It divides a 40 mm air cylinder at up to 8 bar, moves 60 mm each way and passes up to 1,005 N to its rod. Datum: the rod guide's inner face, with the rod fully out.

- Piston face at 1.0; the magnet holder bears on its back at 12.7.
- Rod: shoulder at 2.5, spigot 9.96 x 7, O-ring 10 x 1.5 around the spigot.
- Holder: a 9.96 hub enters the back by 2 mm. One M6 screw clamps the stack.
- Seal 40 x 32 x 3.25 and split guide band 40 x 37 x 4.
- Buffer ring 24 x 17 x 2.5 toward the rod guide, 1 mm proud; it must stay in without glue.
- No metal may touch the hard-coated bore.
- Yearly need: 800.

The neighbours set the length at 11.7, so the job is to fit seal, band and buffer into it. Aluminium is light and turns quickly. Lands, grooves, recess and hole come from one chucking, so they run true to each other.

The body is 39.6 across, 0.2 clear of the bore all round, and only the PTFE band and the seal touch. The seal's groove lies toward the rod, the band's behind it, with lands of 1.3 to 1.6 mm between and beside them.

The buffer sits in a recess 1.5 deep that widens from 23.4 at the lip to 24.2 at the floor. The soft ring snaps in, and the lip keeps it.

The rod's shoulder rests on the recess floor. Around its spigot a 12.4 counterbore, 2.1 deep, squeezes the O-ring by nearly 20%. One 10 mm hole runs through and centres spigot and hub alike.

CAD program (build123d, mm):

```python
"""Piston. Its rod-side face is at z = 0, 1.0 from the brief's datum; z runs toward the magnet holder."""

from build123d import *

LENGTH = 180
SMALL_CHAMFER = 0.3
LEAD_IN = 0.5
STROKE = 60
BORE_END_X = -3
COVER_X = 81
CORD_GROOVE_W = 2.1
CORD_GROOVE_DEPTH = 1.2
GUIDE_FLANGE_T = 4.5
GUIDE_FACE_X = BORE_END_X + GUIDE_FLANGE_T
BUFFER_T = 2.5
BUFFER_RECESS = 1.5
BUFFER_LIP_D, BUFFER_FLOOR_D = 23.4, 24.2  # the recess is dovetailed, so that its lip keeps the buffer
HOLDER_RIM = 1.5
MAGNET_T = 4
MAGNET_PLAY = 0.3
PISTON_D, PISTON_LAND, SEAL_Z = 39.6, 1.3, 1.6
BAND_GROOVE_D = 37
BAND_GROOVE_W = 4.2
SEAL_GROOVE_D, SEAL_GROOVE_W = 32, 3.25
SPIGOT_D = 10
BAND_Z = SEAL_Z + SEAL_GROOVE_W + PISTON_LAND
MAGNET_SEAT_L = MAGNET_T + MAGNET_PLAY
HOLDER_T = MAGNET_SEAT_L + HOLDER_RIM
PISTON_X = GUIDE_FACE_X + BUFFER_T - BUFFER_RECESS
HOLDER_X = COVER_X - STROKE - BUFFER_T + BUFFER_RECESS - HOLDER_T
PISTON_L = HOLDER_X - PISTON_X
ROD_O_RING_SEAT_D = SPIGOT_D + 2 * CORD_GROOVE_DEPTH
UNDER_TOP = (Align.CENTER, Align.CENTER, Align.MAX)


def mouth(at, along):
    """The place of a hole or screw that enters at a point and runs along a direction."""
    return Plane(at, z_dir=-Vector(along)).location


def chamfered_hole(d, depth, edge):
    """Cuts a hole with a 45 degree lead-in at the current locations."""
    Cylinder(d / 2, depth, align=UNDER_TOP, mode=Mode.SUBTRACT)
    Cone(d / 2, d / 2 + edge, edge, align=UNDER_TOP, mode=Mode.SUBTRACT)


def half_section(points):
    """The sketch of a round piece from (diameter, z) corners."""
    with BuildSketch(Plane.XZ) as section:
        with BuildLine():
            Polyline(*[(d / 2, z) for d, z in points], close=True)
        make_face()
    return section.sketch


def groove(floor_d, z, width):
    """The section of an outside groove."""
    return half_section([(floor_d, z), (LENGTH, z), (LENGTH, z + width), (floor_d, z + width)])


def buffer_recess(face_z, way):
    """The wall of a buffer's recess, from a face inward along way."""
    return [(BUFFER_LIP_D + 2 * SMALL_CHAMFER, face_z), (BUFFER_LIP_D, face_z + way * SMALL_CHAMFER), (BUFFER_FLOOR_D, face_z + way * BUFFER_RECESS)]


PISTON_PROFILE = [(PISTON_D - 2 * LEAD_IN, 0), (PISTON_D, LEAD_IN), (PISTON_D, PISTON_L - SMALL_CHAMFER), (PISTON_D - 2 * SMALL_CHAMFER, PISTON_L)]

with BuildPart() as piston:
    revolve(half_section([(0, 0), *PISTON_PROFILE, (0, PISTON_L)]), Axis.Z)
    revolve(groove(SEAL_GROOVE_D, SEAL_Z, SEAL_GROOVE_W), Axis.Z, mode=Mode.SUBTRACT)
    revolve(groove(BAND_GROOVE_D, BAND_Z, BAND_GROOVE_W), Axis.Z, mode=Mode.SUBTRACT)
    revolve(half_section([(0, 0), *buffer_recess(0, 1), (0, BUFFER_RECESS)]), Axis.Z, mode=Mode.SUBTRACT)
    with Locations(mouth((0, 0, BUFFER_RECESS), (0, 0, 1))):
        chamfered_hole(ROD_O_RING_SEAT_D, CORD_GROOVE_W, SMALL_CHAMFER)
    with Locations(mouth((0, 0, BUFFER_RECESS + CORD_GROOVE_W), (0, 0, 1)), (0, 0, PISTON_L)):
        chamfered_hole(SPIGOT_D, PISTON_L, SMALL_CHAMFER)

result = piston.part
```
